- Links a moving carriage to the end bracket of its drag chain, so that the carriage tows the chain. Four axes of the machine each have one: 80 a year.
- Datum: the carriage's side face, z straight out from it, x along the travel.
- Carriage: flat face with two 4.5 mm holes at x ±5, on the driver's centre line. M4 screws come through from behind and stand out by 6.
- End bracket: flat top, lying against the driver's underside. It has two holes for M4 screws from below, 12 apart along z; the screws stand out by 5.5.
- The brackets' middles lie at z 48 on three axes and at z 36 on the fourth.
- Pull: up to 20 N along the travel, to and fro, at up to 800 mm/s.
- Clean room, close to open wafers: nothing may flake or rust.

Three chains hang 48 mm from their carriage and one 36 mm. The difference is 12 mm, exactly the pitch of the bracket's screws. Three M4 threads at 30, 42 and 54 mm therefore serve both: the near chain takes the first two, the others the last two. One piece does for all four axes.

It is a 60 mm length of 20 x 8 mm flat bar in stainless steel 304, sawn, drilled, tapped and passivated. There is no coating that could flake near the wafers.

The load is small. At the root, 20 N at 48 mm gives 960 / 468 = 2 MPa, with the two threads taken off the section. The screws set the size instead:

- **20 mm wide:** two M4 threads fit side by side in the end, 10 mm apart. They stop the bar from swinging when the chain pulls.
- **8 mm thick:** 2 mm stays on each side of those threads, and the bracket's screws find their full 5.5 mm.

The model, in CadQuery:

```python
"""Chain driver."""

import cadquery as cq

END_PITCH = 12
CHAIN_END_SCREW_D = 4
DRIVER, DRIVER_REACHES = (20, 8, 60), (36, 48)  # a chain hangs at either reach
DRIVER_SCREW_D, DRIVER_SCREW_PITCH = 4, 10


def row(first, pitch, count):
    return tuple(first + k * pitch for k in range(count))


def make_chain_driver():
    width, thickness, height = DRIVER
    return (
        cq.Workplane("XY")
        .box(width, thickness, height, centered=(True, True, False))
        .copyWorkplane(cq.Workplane("XY"))
        .pushPoints([(-DRIVER_SCREW_PITCH / 2, 0), (DRIVER_SCREW_PITCH / 2, 0)])
        .circle(DRIVER_SCREW_D / 2)
        .cutBlind(12)
        .copyWorkplane(cq.Workplane("XZ", origin=(0, -thickness / 2, 0)))
        .pushPoints([(0, z) for z in row(DRIVER_REACHES[0] - END_PITCH / 2, END_PITCH, 3)])
        .hole(CHAIN_END_SCREW_D)
    )


result = make_chain_driver()
```
